- Catch on the motor shaft of a robot's elbow: when power fails, a pin drops into its path and stops the joint.
- It must slip on the shaft at 2.4 to 3.0 N m, so that a sudden stop doesn't break the gear.
- Shaft: 49.9 mm seat with a 57 mm collar as one friction face; a shim ring, 60 mm outside, is the other. A spring clamps them with about 380 N, in grease (friction 0.10 to 0.17). A second shim, behind the spring, is chosen for each shaft and sets the slip.
- Pin: 5 mm, parallel to the shaft, centred 37 mm from its axis. It moves 2.2 mm, and stands 0.5 mm off the disc when drawn.
- The gear behind it is 120:1; the joint may drop no more than about half a degree before it is caught.
- Speed up to 3000 rpm. Quantity: 600 a year.

Half a degree at the joint is 60° at the shaft, so six teeth are enough. Fewer would let the arm drop further, and more would narrow the gap that the pin has to find. With six there are about 29 mm of free travel for it at its own radius.

The disc is flat, so I laser-cut it from hardened spring steel strip, 1.5 mm thick. The pin's 2.2 mm stroke crosses the 0.5 mm gap and the full thickness. The 50.3 mm bore has no key, so only the clamped faces carry torque. At 380 N and a mean radius of about 27 mm, the two of them slip at 2.1 to 3.5 N m, depending on the grease. That is too wide, so each disc is run in on its shaft and then set to 2.4 to 3.0 N m with the shim behind the spring.

Teeth reach 37.5 mm radius, past the pin's centre. They are 5 mm wide at the tip and 6 mm at the root. At 3 N m the pin pushes with 3000 / 37 = 81 N, which bends a tooth to about 32 MPa. The first blow is far harder, since the slip spares the shaft but not the disc, which stops at once. It weighs 16 g and carries 0.7 J at 3000 rpm. To take that within the 3300 N at which a tooth yields (at 1300 MPa), tooth and pin would have to spring by 0.4 mm, and they give only a fraction of that. So a catch at full speed can dent them. Before the series is cut, a trial joint must be caught at 3000 rpm to see that no tooth breaks, and in service disc and pin are changed after such a catch. Between teeth the edge comes no nearer to the axis than 31 mm, 1 mm outside the shim.

CAD program (FreeCAD, mm):

```python
"""Brake disc 25."""

import math
import FreeCAD as App
import Part
from FreeCAD import Vector

DISC_THICK = 1.5
DISC_TEETH = 6
DISC_PLAY = 0.15
BRAKE_ANGLE = 100
PIN_D = 5

brake_seat = 50
washer_d = 60
pin = 37
tooth = 5
disc_r = pin + 0.5


def polar(r, angle, z=0):
    return Vector(r * math.cos(math.radians(angle)), r * math.sin(math.radians(angle)), z)


def contour(corners):
    """Lines and arcs through corners (x, y, radius); the third number rounds the corner."""
    cuts = []
    for before, here, after in zip(corners[-1:] + corners[:-1], corners, corners[1:] + corners[:1]):
        p, size = Vector(here[0], here[1], 0), here[2]
        u = (Vector(before[0], before[1], 0) - p).normalize()
        v = (Vector(after[0], after[1], 0) - p).normalize()
        half = u.getAngle(v) / 2
        back = size / math.tan(half)
        middle = p + (u + v).normalize() * (size / math.sin(half) - size)
        cuts.append((p + u * back, middle, p + v * back))
    edges = []
    for (a, middle, b), following in zip(cuts, cuts[1:] + cuts[:1]):
        edges.append(Part.Arc(a, middle, b).toShape())
        edges.append(Part.LineSegment(b, following[0]).toShape())
    return edges


def brake_disc_outline():
    """Six teeth with straight flanks, as corners for contour()."""
    tip, root, hollow, half, corners = disc_r, pin - PIN_D / 2 - 1, washer_d / 2 + 1, tooth / 2, []
    for k in range(DISC_TEETH):
        angle = BRAKE_ANGLE + 360 * (k + 0.5) / DISC_TEETH
        for r, across in ((root, -half - 0.5), (tip, -half), (tip, half), (root, half + 0.5)):
            p = polar(r, angle) + polar(across, angle + 90)
            corners.append((p.x, p.y, 1))
        p = polar(hollow, angle + 180 / DISC_TEETH)
        corners.append((p.x, p.y, 20))
    return corners


disc = Part.Face(Part.Wire(contour(brake_disc_outline()))).extrude(Vector(0, 0, DISC_THICK))
hole = Part.makeCylinder(brake_seat / 2 + DISC_PLAY, DISC_THICK + 2, Vector(0, 0, -1))

result = disc.cut(hole)
Part.show(result)
```
